- Holds the camera under the nose of a toy drone, aimed ahead and 20° down, for good. The aim must survive hard landings.
- Camera: 6.5 x 6.5 x 2.8 mm, with a 3.4 mm lens 0.8 proud; it goes in from behind and is glued there, and a ribbon leaves its back.
- Datum: where the lens axis crosses a level axis across the nose (y).
- Cradle: open above, 10.6 wide at the middle, with cheeks at y ±8.05.
- Each cheek has an upright slot out to y ±9.4, 1.49 wide at the datum's height, narrowing 1° a side downward; floor 2.1 below the datum.
- The body's upper half closes over it with two ribs at y ±6.7 to ±7.75, whose ends lie 2.96 above the datum.
- Visible from the front. 200,000 a year.

Screws would add parts and a step on the line, so the cradle and the closing ribs have to hold it. Flat trunnions 4.2 mm high wedge in the upright slots and fix the angle. Round drums 6.0 mm across sit under the ribs, with 0.04 mm of squeeze.

It is moulded in ABS and drawn along the lens axis. The trunnions then stand 20° askew to the draw, which would normally leave an undercut. I make them 4.2 × tan 20° = 1.53 mm wide, so that their diagonal lies exactly in the parting plane and both mould halves release. That is also 0.04 mm more than the slot, for the wedge.

The barrel is 10.4 mm wide, 0.1 clear of the cradle on each side. From behind, a 6.6 mm square pocket seats the camera, and a 3.6 mm hole lets the lens through. The drums are cored from the same side to avoid thick lumps that would sink. Grooves on the drums and a stepped bezel dress the visible side.

The model, in FreeCAD:

```python
"""Camera housing, drawn in the camera's own axes: the origin is the datum, z looks out through the lens,
y runs across the nose, and x points up, leaning 20 degrees forward. LENS_AT is the datum's place in the drone."""

import math

import FreeCAD as App
import Part
from FreeCAD import Vector

LENS_AT, LENS_TILT = (-32.0, 0, 14.7), 20
BARREL_W, BARREL_UP, BARREL_DOWN, BARREL_R, BARREL_FRONT, BARREL_BACK = 10.4, 4.6, 5.4, 2.4, 2.4, 3.3
BEZEL_D, LENS_RING_D, LENS_HOLE = 7.6, 6.0, 3.6
DRUM_D, DRUM_END, DRUM_GROOVES = 6.0, 8.0, (6.1, 7.1)
TRUNNION_H = 4.2
TRUNNION_L = 1.3
TRUNNION_W = TRUNNION_H * math.tan(math.radians(LENS_TILT))  # their diagonal lies in the parting of the mould
CAMERA_W = 6.5
CAMERA_SEAT = 0.8


def slope(degrees):
    return math.tan(math.radians(degrees))


def polygon(points):
    return Part.Face(Part.makePolygon(points + points[:1]))


def outline(rectangle, inset=0.0, z=0.0):
    """A wire inside a rectangle (x0, x1, y0, y1, radius), its edges moved in by inset and its corners rounded."""
    x0, x1, y0, y1, radius = rectangle
    r = radius - inset
    centres = [(x1 - radius, y1 - radius), (x0 + radius, y1 - radius), (x0 + radius, y0 + radius), (x1 - radius, y0 + radius)]
    runs = []
    for k, (x, y) in enumerate(centres):
        angles = [math.radians(90 * k + turn) for turn in (0, 45, 90)]
        runs.append([Vector(x + r * math.cos(a), y + r * math.sin(a), z) for a in angles])
    edges = []
    for run, following in zip(runs, runs[1:] + runs[:1]):
        edges.append(Part.Arc(*run).toShape())
        edges.append(Part.LineSegment(run[-1], following[0]).toShape())
    return Part.Wire(edges)


def drafted(rectangle, start, end, draft):
    """A prism that has its outline at height start, and narrows by the draft toward end."""
    return Part.makeLoft([outline(rectangle, 0, start), outline(rectangle, abs(end - start) * slope(draft), end)], True, True)


def across(profile, y0, y1):
    """A side view of (x, z) corners, drawn across from y0 to y1."""
    return polygon([Vector(x, y0, z) for x, z in profile]).extrude(Vector(0, y1 - y0, 0))


def lens_frame():
    """The camera's own axes: z looks out through the lens, y runs across the nose."""
    return App.Placement(Vector(*LENS_AT), App.Rotation(Vector(0, 1, 0), -90 - LENS_TILT))


def barrel_outline():
    return (-BARREL_DOWN, BARREL_UP, -BARREL_W / 2, BARREL_W / 2, BARREL_R)


def trunnions(width, reach):
    """A bar across the nose, tapered toward its foot; its two ends are the flat trunnions."""
    x, _, z = LENS_AT
    half, lean = width / 2, TRUNNION_H / 2 * slope(1)
    return across([(x - half + lean, z - TRUNNION_H / 2), (x + half - lean, z - TRUNNION_H / 2),
                   (x + half + lean, z + TRUNNION_H / 2), (x - half - lean, z + TRUNNION_H / 2)], -reach, reach)


def drum_core():
    return drafted((-1.3, 1.3, 1.1 - DRUM_END, DRUM_END - 1.1, 0.4), CAMERA_SEAT + 0.2, -BARREL_BACK - 1, -1)


front, back = [drafted(barrel_outline(), 0, end, 1) for end in (BARREL_FRONT, -BARREL_BACK)]
housing = front.fuse(back).removeSplitter()
housing = housing.makeFillet(0.3, [e for e in housing.Edges if e.CenterOfMass.z > BARREL_FRONT - 0.01])

# a ribbed drum and a trunnion on each side
edge = [(0, BARREL_W / 2 - 0.7), (DRUM_D / 2, BARREL_W / 2 - 0.6)]
for y in DRUM_GROOVES:
    edge += [(DRUM_D / 2, y - 0.22), (DRUM_D / 2 - 0.3, y - 0.15), (DRUM_D / 2 - 0.3, y + 0.15), (DRUM_D / 2, y + 0.22)]
edge += [(DRUM_D / 2, DRUM_END - 0.05), (0, DRUM_END)]
drum = polygon([Vector(x, y, 0) for x, y in edge]).revolve(Vector(0, 0, 0), Vector(0, 1, 0), 360)
bar = trunnions(TRUNNION_W, DRUM_END + TRUNNION_L).transformed(lens_frame().inverse().toMatrix())
housing = housing.fuse([drum, drum.mirror(Vector(0, 0, 0), Vector(0, 1, 0)), bar]).removeSplitter()

# bezel, lens ring and hood
z = BARREL_FRONT
profile = [(0, z + 0.1), (BEZEL_D / 2 + 0.05, z + 0.1), (BEZEL_D / 2 - 0.05, z - 0.5), (LENS_RING_D / 2 + 0.25, z - 0.5),
           (LENS_RING_D / 2 + 0.15, z - 0.1), (LENS_RING_D / 2 - 0.3, z - 0.1),
           (LENS_HOLE / 2, z - 0.9), (LENS_HOLE / 2, 0), (0, 0)]
housing = housing.cut(polygon([Vector(x, 0, h) for x, h in profile]).revolve(Vector(0, 0, 0), Vector(0, 0, 1), 360))

# square seat for the camera
half = CAMERA_W / 2 + 0.05
housing = housing.cut(drafted((-half, half, -half, half, 0.4), CAMERA_SEAT, -BARREL_BACK - 1, -1))
housing = housing.cut(drum_core()).removeSplitter()

result = housing
Part.show(result)
```
